A foam battery hatch on a model airplane can't hold a hinge pin itself, so a separate piece at its rear end joins it to the hinge. Measured from the hinge axis, the foam's rear face stands 2.8 mm ahead and reaches 6.4 mm up, and a flat rebate in its underside lies 1.25 mm up and runs to 10 mm ahead. Two lugs, 14.6 mm apart, carry a steel pin of 1.5 × 20 mm that turns in them; ridges round its middle third measure 1.6 mm across, and must lock it in the leaf. Opening the hatch takes 5 N at 52 mm from the axis against a catch at 31 mm, which loads the hinge with 3.4 N, and it swings 132°. 100,000 a year.

Glue is what holds in foam, so the leaf bonds to it on two faces. A tongue 1.2 mm thick lies in the rebate and a flange stands against the rear face, up to 5.5 mm above the axis. Together they give about 160 mm² of bond. When the catch resists, the hinge tries to peel the tongue off the foam, and the flange takes part of that in shear.

ABS bonds well and is stiff enough at this thickness. The leaf is 14.2 mm wide, with 0.2 mm to each lug.

The barrel is 3.6 mm across, which leaves about 1 mm of wall round the pin. Its hole is a shade under 1.5 mm, so the pin's ridges bite in the middle and the pin turns with the leaf. Both ends are countersunk to guide the pin in. The piece is drawn along the hinge axis, so each mould half forms half the hole.

The part in CadQuery (millimetres):

```python
"""Hinge leaf. About the hinge's axis: a barrel, a tongue under the hatch and a flange on its rear face.."""

import cadquery as cq

DRAFT = 1.0
GLUE = 0.05  # bond line
HATCH_W = 20
HINGE_Y = -5
HINGE_PIN_D = 1.5
LUG_R = 2.5
LUG_W = 2.7
LEAF_T, LEAF_L, LEAF_H, BARREL_R = 1.2, 10, 5.5, 1.8
HATCH_END = HINGE_Y - LUG_R - 0.3

half, back = HATCH_W / 2 - LUG_W - 0.2, HATCH_END - HINGE_Y + GLUE

# tongue, flange (rooted inside the tongue) and barrel
leaf = (
    cq.Workplane("YZ")
    .moveTo(-LEAF_L / 2, LEAF_T / 2)
    .rect(LEAF_L, LEAF_T)
    .extrude(half, both=True, taper=0.55 * DRAFT)
    .moveTo(back + LEAF_T / 2, (LEAF_H + LEAF_T / 2) / 2)
    .rect(LEAF_T, LEAF_H - LEAF_T / 2)
    .extrude(half, both=True, taper=0.55 * DRAFT)
    .moveTo(0, 0)
    .circle(BARREL_R)
    .extrude(half, both=True, taper=0.55 * DRAFT)
)

# pin hole, countersunk at both ends
for plane, x in (("YZ", half), ("ZY", -half)):
    leaf = (
        leaf.copyWorkplane(cq.Workplane(plane, origin=(x, 0, 0)))
        .pushPoints([(0, 0)])
        .cskHole(HINGE_PIN_D - 0.014, HINGE_PIN_D + 0.4, 90)
    )

result = leaf
```
